Between the knee and socket of a prosthetic leg, this piece turns in a housing so that the seated wearer can swing the shin aside. Heights are from the centre of its dome.

- Top: the usual four-screw pyramid, with a 25 mm dome radius, four faces undercut at 14° and its top at 35 mm. M8 screws press on the faces, and the receiver sits on the dome out to 16.3 mm radius.
- Housing: 38.6 mm bore with its floor at 7.4 mm.
- A retaining ring of 34.2 mm bore lies above, from 9.82 to 15.7 mm.
- Lock: a catch 5.9 mm wide rises from the floor to 10.4 mm and reaches 16 mm radius. Drawn in by 3 mm, it must let the piece turn all the way round.
- Loads: 1,500 N, 150 N m of bending, and 30 N m of twist when locked.
- 1,500 a year.

Screw points, a sliding flange and a small catch all press on this piece, so it is stainless 420, turned, milled and then hardened. The four undercut faces run into the dome with 2 mm radii, which keeps the pyramid's neck free of notches.

Below the dome, a 34 mm neck passes through the retaining ring. A flange 2.4 mm thick has 0.02 mm of play between floor and ring, so the joint turns without rocking. Hardening can warp the flange by more than that, so its two faces and its rim are left 0.1 mm proud and ground to size afterwards.

The underside is hollowed to 13.5 mm radius. Drawn in, the catch stays inside that circle, and the piece turns freely. One notch, 6 mm wide, reaches out to 16 mm radius and takes the catch. There 30 N m becomes 2.0 kN. The hollow goes on up to 15 mm, past the catch, which saves about 19 g. The ring of neck left round it sees about 80 MPa at 150 N m, beside the notch.

The model, in build123d:

```python
"""Turntable."""

import math
from build123d import *

DOME_R = 25
PYRAMID_D, PYRAMID_NECK, PYRAMID_TOP, PYRAMID_SLOPE, PYRAMID_ROOT = 21, 11, 35, 14, 2
PYRAMID_FOOT = math.sqrt(DOME_R**2 - (PYRAMID_D / 2) ** 2)
ROTATOR_RISE = 33
TABLE_R, FLANGE_R, FLANGE_Z, TABLE_ROOF = 17, 19.3, (40.4, 42.8), 48
CATCH_R = (13.5, 16)
CATCH_W = 6
CATCH_TOP = 43.4
CATCH_CORNER = 0.8


def polar(r, angle, centre=(0, 0)):
    return (centre[0] + r * math.cos(math.radians(angle)), centre[1] + r * math.sin(math.radians(angle)))


def outline(points, plane=Plane.XZ):
    """A closed face. A third number is the radius of the arc that leads to its point, positive if it runs anticlockwise."""
    with BuildSketch(plane) as sketch:
        with BuildLine():
            for a, b in zip(points, points[1:] + points[:1]):
                if len(b) == 3:
                    RadiusArc(a[:2], b[:2], -b[2])
                else:
                    Line(a[:2], b)
        make_face()
    face = sketch.sketch.face()
    return face if face.normal_at().dot(plane.z_dir) > 0 else -face


PYRAMID = [(0, PYRAMID_TOP), (PYRAMID_D / 2 - 1.5, PYRAMID_TOP), (PYRAMID_D / 2, PYRAMID_TOP - 1.5), (PYRAMID_D / 2, PYRAMID_FOOT)]
ROOT_START, ROOT_END = [polar(PYRAMID_ROOT / math.tan(math.radians(45 - PYRAMID_SLOPE / 2)), angle, (PYRAMID_NECK / 2, PYRAMID_FOOT)) for angle in (0, 90 - PYRAMID_SLOPE)]


def domed(r):
    """The turned outline of a pyramid and its dome, down to that radius."""
    return PYRAMID + [(r, math.sqrt(DOME_R**2 - r**2), -DOME_R)]


def pyramid_flanks():
    """What is cut from a turned neck to leave the four undercut faces and their round roots."""
    high = PYRAMID_TOP + 1
    reach = PYRAMID_NECK / 2 + (high - PYRAMID_FOOT) * math.tan(math.radians(PYRAMID_SLOPE))
    flank = outline([(*ROOT_START, PYRAMID_ROOT), (PYRAMID_D, PYRAMID_FOOT), (PYRAMID_D, high), (reach, high), ROOT_END])
    with BuildPart() as flanks:
        for k in range(4):
            extrude(Rot(0, 0, 90 * k) * flank, PYRAMID_D, both=True)
    return flanks.part


TURNTABLE = domed(TABLE_R) + [(r, z - ROTATOR_RISE) for r, z in [(TABLE_R, FLANGE_Z[1] + 0.3), (TABLE_R + 0.3, FLANGE_Z[1]), (FLANGE_R - 0.03, FLANGE_Z[1]), (FLANGE_R - 0.03, FLANGE_Z[0] + 0.3),
                                                                 (FLANGE_R - 0.33, FLANGE_Z[0]), (CATCH_R[0], FLANGE_Z[0]), (CATCH_R[0], TABLE_ROOF), (0, TABLE_ROOF)]]


def catch_notch():
    with BuildSketch(Plane.XY.offset(FLANGE_Z[0] - ROTATOR_RISE)) as notch, Locations((0, 4 - CATCH_R[1])):
        RectangleRounded(CATCH_W, 8, CATCH_CORNER)
    return notch.sketch


with BuildPart() as table:
    revolve(outline(TURNTABLE))
    add(pyramid_flanks(), mode=Mode.SUBTRACT)
    extrude(catch_notch(), CATCH_TOP + 0.3 - FLANGE_Z[0], mode=Mode.SUBTRACT)

result = table.part
```
